We need a support that holds a steering column's mounting panel off the cross tube behind a vehicle's dashboard. The cross tube is steel, 40 x 40 x 2 mm. The panel is 8 mm steel, 130 mm wide at its foot, and leans 25 degrees from upright with its top toward the driver; its front face crosses the tube's mid-height 386 mm behind the tube's rear face. Both are centred on the vehicle. A driver hauling on the wheel with 500 N puts 740 N square to the column into the panel, 55 mm up the panel from that crossing. The dashboard's edge passes just over the tube's top, so nothing may stand higher. It is dry there; 200 a year.

The load is mostly bending. Of the 740 N, 671 N runs along the support and 313 N acts across it. With the 55 mm offset on the panel, the moment at the cross tube comes to about 162 N m.

The same 40 x 40 x 2 tube as the cross tube has a section modulus of about 3,540 mm³, so it sees some 46 MPa in bending and 2 MPa along its length. That is low for S235, which is right for a part the driver feels through the wheel. Equal height also keeps its top flush under the dashboard's edge.

The front end is sawn square to butt on the cross tube. The rear end is mitred at 25 degrees to lie flat on the leaning panel, so the length runs from about 377 mm below to 396 mm on top. Both joints are welded all round, with no bracket between.

CAD program (CadQuery, mm):

```python
"""Column stay. y runs rearward and z up; the cross tube's rear face lies at y = 191.5, its mid-height at z = 0."""

import math
import cadquery as cq

BAR = (40, 40, 2)
FIREWALL_Y = 150
FIREWALL_T = 1.5
FRAME_FRONT = FIREWALL_Y + FIREWALL_T
COWL_TOP = 960
SHAFT_Z = 284
BEVEL_Y = 316
COLUMN_LEAN = 25


def sin(degrees):
    return math.sin(math.radians(degrees))


def cos(degrees):
    return math.cos(math.radians(degrees))


def tan(degrees):
    return math.tan(math.radians(degrees))


def box_tube(size, start, end):
    """Cold-formed hollow section along Y, corner radius 1.5 x wall; the width lies level."""
    w, h, wall = size

    def bar(width, height, radius):
        return (
            cq.Workplane("XY", origin=(0, start, 0))
            .box(width, end - start, height, centered=(True, False, True))
            .edges("|Y")
            .fillet(radius)
        )

    return bar(w, h, 1.5 * wall).cut(bar(w - 2 * wall, h - 2 * wall, wall / 2))


PANEL_T = 8
PANEL_OFFSET = 32

# The panel's front face, and where its plane meets the stay's axis
face_y = BEVEL_Y - (PANEL_OFFSET + PANEL_T) * cos(COLUMN_LEAN)
face_z = SHAFT_Z + (PANEL_OFFSET + PANEL_T) * sin(COLUMN_LEAN)
stay_end = face_y + (COWL_TOP - 20 - face_z) * tan(COLUMN_LEAN)

beyond_panel = (
    cq.Workplane(
        cq.Plane(
            origin=(0, stay_end, 0),
            xDir=(1, 0, 0),
            normal=(0, cos(COLUMN_LEAN), -sin(COLUMN_LEAN)),
        )
    )
    .rect(100, 200)
    .extrude(200)
)

result = box_tube(BAR, FRAME_FRONT + BAR[0], 700).cut(beyond_panel)
```
